In a scroll pump, the orbiting scroll and its main counterweight leave a couple that shakes the machine. A second weight at the rear of the shaft cancels it.

- Unbalance needed: about 5 kg mm, on the same side as the crank.
- It sits on a 23.97 mm shaft. The key is 8 mm wide, stands 3 mm proud and lies opposite the crank.
- Its front presses on the motor's rotor, where four magnets reach the surface.
- A nut, 30 mm across flats and 10 mm thick, clamps it from behind. Weight, nut and a wave spring, 1 mm high when fitted, share the 35 mm between rotor and tail bearing.
- The motor winding and its slot liners surround it, with a clear bore of 74 mm.
- The stator core, with a bore of 70 mm, ends level with the rotor's rear face.
- Speed 1,800 rpm, in air at up to 80 °C.
- 4,000 a year.

Touching the magnets rules out iron, which would lead their flux from pole to pole. Aluminium is too light: it would need about 24 × 8.5 / 2.7 = 76 mm of length, and nut and spring leave 24 mm. Brass is non-magnetic and dense, so CC754S does the job in 24 mm.

The shape is a half disc of 35 mm radius on a round hub of 18 mm radius. Only the half ring outside the hub counts: 2/3 × (35³ − 18³) × 24 × 0.0085 = 5,040 g mm, slightly less after draft. Nominally, the lobe stays at least 2 mm clear of the winding. Its front edge, though, runs level with the end of the stator core. Left as cast, it would be only 0.5 mm inside the core's bore, and a sand casting can be 1 mm out, so it could rub there. The lobe's rim is therefore turned down to 33 mm radius over the front 3 mm (z = 21 to 24 in the model), which leaves 2 mm to the core. That takes off about 90 g mm and leaves about 4,800 g mm after draft, still close to the need.

The hub is just large enough for the nut, whose corners reach 17.3 mm. The keyway lies in the hub, opposite the lobe. Little metal is left over it, but no motor torque passes through the weight.

Sand casting gives the outline with 1.2° of draft. The ends, bore and keyway are then cut, and the front of the lobe's rim is turned down as above.

The model, in OpenSCAD:

```openscad
// Trim weight.

$fn = 180;

STOCK = 2;

bore = 24;
hub = 18;
lobe = 35;
length = 24;
key = 8;

// DIN 6885, by the key's width
KEY_H = 7;
KEY_DEEP = 4;

fillet_r = 3;
taper = 1.2;

// Front of the lobe's rim, turned down to clear the stator core
rim_r = 33;
rim_l = 3;

module rod(d, z0, z1) {
    translate([0, 0, z0]) cylinder(d = d, h = z1 - z0);
}

module brick(x0, x1, y0, y1, z0, z1) {
    translate([x0, y0, z0]) cube([x1 - x0, y1 - y0, z1 - z0]);
}

module keyed_bore() {
    rod(bore, -5, length + 5);
    brick(-key / 2, key / 2, KEY_DEEP - KEY_H - 0.3 - bore / 2, 0, -5, length + 5);
}

// Points on an arc; skip = 1 leaves out both ends
function arc(c, r, a0, a1, skip = 0) =
    let (n = ceil($fn * abs(a1 - a0) / 360))
    [for (i = [skip : n - skip])
        let (a = a0 + (a1 - a0) * i / n)
        c + r * [cos(a), sin(a)]];

// Counterclockwise outline, drawn in by d all round
function outline(d) =
    let (
        tip_a = asin(fillet_r / (lobe - fillet_r)),
        tip_x = (lobe - fillet_r) * cos(tip_a),
        root_a = asin(fillet_r / (hub + fillet_r)),
        root_x = (hub + fillet_r) * cos(root_a)
    )
    concat(
        arc([0, 0], hub - d, 180 + root_a, 360 - root_a, 1),
        arc([root_x, -fillet_r], fillet_r + d, 180 - root_a, 90),
        arc([tip_x, fillet_r], fillet_r - d, -90, tip_a),
        arc([0, 0], lobe - d, tip_a, 180 - tip_a, 1),
        arc([-tip_x, fillet_r], fillet_r - d, 180 - tip_a, 270),
        arc([-root_x, -fillet_r], fillet_r + d, 90, root_a)
    );

module weight_blank() {
    height = length + 2 * STOCK;
    bottom = outline(0);
    top = outline(height * tan(taper));
    n = len(bottom);

    polyhedron(
        points = concat(
            [for (p = bottom) [p[0], p[1], -STOCK]],
            [for (p = top) [p[0], p[1], height - STOCK]]
        ),
        faces = concat(
            [[for (i = [0 : n - 1]) i]],
            [[for (i = [0 : n - 1]) 2 * n - 1 - i]],
            [for (i = [0 : n - 1])
                let (j = (i + 1) % n)
                [i, i + n, j + n, j]]
        ),
        convexity = 4
    );
}

module weight() {
    difference() {
        intersection() {
            weight_blank();
            union() {
                rod(3 * lobe, 0, length - rim_l);
                rod(2 * rim_r, 0, length);
            }
        }
        keyed_bore();
    }
}

weight();
```
